A robot's crash bumper has an aluminium honeycomb core, 80 by 30 mm and 44 long, which crushes at 24 kN, and a strip is wanted for each end of it, 320 a year. One strip joins the core to a steel stop block and must come off again after a crash, and the other spreads the blow from a 10 mm polyurethane pad. From the middle of the block's 80 mm face, a 16 mm dowel crosses the block at the centre and 20 mm screw counterbores cross it at ±28 mm, and anything that passes through the block has to miss both.

The core only crushes evenly if its whole end is pressed, so the strip covers all of it: 80 by 30 mm, at 24,000 / 2,400 = 10 MPa. Core and pad are glued on. S235 flat bar serves, sawn to length and tapped in a jig; nothing else needs cutting.

The crushed core has to be changed, so the strip next to the block is screwed, not glued. Two M5 screws come through the block from behind. They must pass between the dowel, which ends at 8 mm from the middle, and the counterbores, which start at 18 mm. At ±13 mm a 9.5 mm screw recess just fits.

At 6 mm thick the strip gives the screws about 5.5 mm of thread without touching the core. Both ends use the same strip, and the outer one's threads stay empty. That costs two spare holes and saves a second piece.

The model, in FreeCAD:

```python
"""Bumper strip."""

import FreeCAD as App
import Part
from FreeCAD import Vector

STOP_L = 80
BUMPER_T = 30
BUMPER_STRIP = 6
BUMPER_SCREWS = (-13, 13)

strip = Part.makeBox(STOP_L, BUMPER_T, BUMPER_STRIP, Vector(-STOP_L / 2, -BUMPER_T / 2, 0))
for x in BUMPER_SCREWS:
    strip = strip.cut(Part.makeCylinder(5 / 2, BUMPER_STRIP, Vector(x, 0, 0)))

result = strip
Part.show(result)
```
